Between the chassis and the shelf rack of a delivery robot lies a plate that hands the rack's weight to two side rails. Origin in its middle, y to the rear. The rails, 20 wide, run beneath it at x ±161.2 and take M8 screws at y -250, 135, 210 and 250. Four rack posts, 20 mm across, stand on it at (±130, ±240) on M6 screws from below, with up to 450 N each. A lidar 60 mm across rises through it at (0, -280), on a hanger screwed up from below with M4 at (±50, -300) and (±50, -260). A bundle of leads passes at (98, -250) in a bush for a 30 mm hole in 4 mm sheet. The surrounding skirt leaves 378 x 656 at this height, with corners of 59 mm radius. Indoors and dry; 600 a year.

The posts stand 31 mm inboard of the rails, so the plate works in bending between them. From a post's centre to the rail's edge is 21 mm: 450 N give 9.5 N m, and over some 60 mm of width a 4 mm sheet sees 60 MPa. 5052-H32 stands more than three times that, and 4 mm is also what the cable bush snaps into and enough for M4 threads.

The plate is laser cut flat, 376 x 654 with 58 mm corners, which follows the skirt with about 1 mm to spare. Only the four hanger holes are tapped; rails and posts have their own threads or through screws, so their holes are plain, 9 and 6.6. The lidar's hole is 64, 2 mm clear all round. Two openings of 170 x 124 in the lightly loaded middle take out 0.44 kg.

The part in build123d (millimetres):

```python
"""Middle plate."""

from build123d import *

SIDES = (1, -1)
CLEAR = {3: 3.4, 4: 4.5, 5: 5.5, 6: 6.6, 8: 9, 12: 12.5}


def pair(x, y):
    return [(x, y), (-x, y)]


def four(x, y, about=(0, 0)):
    return [(about[0] + sx * x, about[1] + sy * y) for sy in (-1, 1) for sx in SIDES]


SKIRT_W, SKIRT_L, SKIRT_R = 454, 732, 97
MID_T = 4
MID_INSET = 39
POST_YS = (-250, 210)
RAIL_END_Y = 250
DECK_POST_AT = four(130, 240)
HARNESS_XY = (98, -250)
GROMMET_D = 30
WHEEL_X = 175
SHAFT_SHOULDER = 39
CARRIER_W = 35
CARRIER_X = WHEEL_X - SHAFT_SHOULDER - CARRIER_W / 2
PIVOT_Y = 135
PIVOT_PLAY = 0.2
BUSH_T = 1
PIVOT_W = 48
RAIL_X = CARRIER_X + CARRIER_W / 2 + PIVOT_PLAY + BUSH_T + PIVOT_W / 2
POST_AT = [at for y in POST_YS for at in pair(RAIL_X, y)]
RAIL_SCREW_AT, RAIL_END_AT = POST_AT + pair(RAIL_X, PIVOT_Y), pair(RAIL_X, RAIL_END_Y)
LIDAR_Y = -280
LIDAR_D = 60
HANGER_AT = four(50, 20)


def moved(points, x, y):
    return [(x + a, y + b) for a, b in points]


HANGER_SCREW_AT = moved(HANGER_AT, 0, LIDAR_Y)
MID_TAPS = {4: HANGER_SCREW_AT}


def holes(points, d):
    with Locations(*points):
        Circle(d / 2, mode=Mode.SUBTRACT)


def plan(inset):
    """The skirt's outline, set in by inset."""
    RectangleRounded(SKIRT_W - 2 * inset, SKIRT_L - 2 * inset, SKIRT_R - inset)


with BuildPart() as plate:
    with BuildSketch():
        plan(MID_INSET)
        holes(RAIL_SCREW_AT + RAIL_END_AT, CLEAR[8])
        holes(DECK_POST_AT, CLEAR[6])
        holes([(0, LIDAR_Y)], LIDAR_D + 4)
        holes([HARNESS_XY], GROMMET_D)
        holes(MID_TAPS[4], 4)
        with GridLocations(0, 176, 1, 2):
            RectangleRounded(170, 124, 20, mode=Mode.SUBTRACT)
    extrude(amount=MID_T)

result = plate.part
```
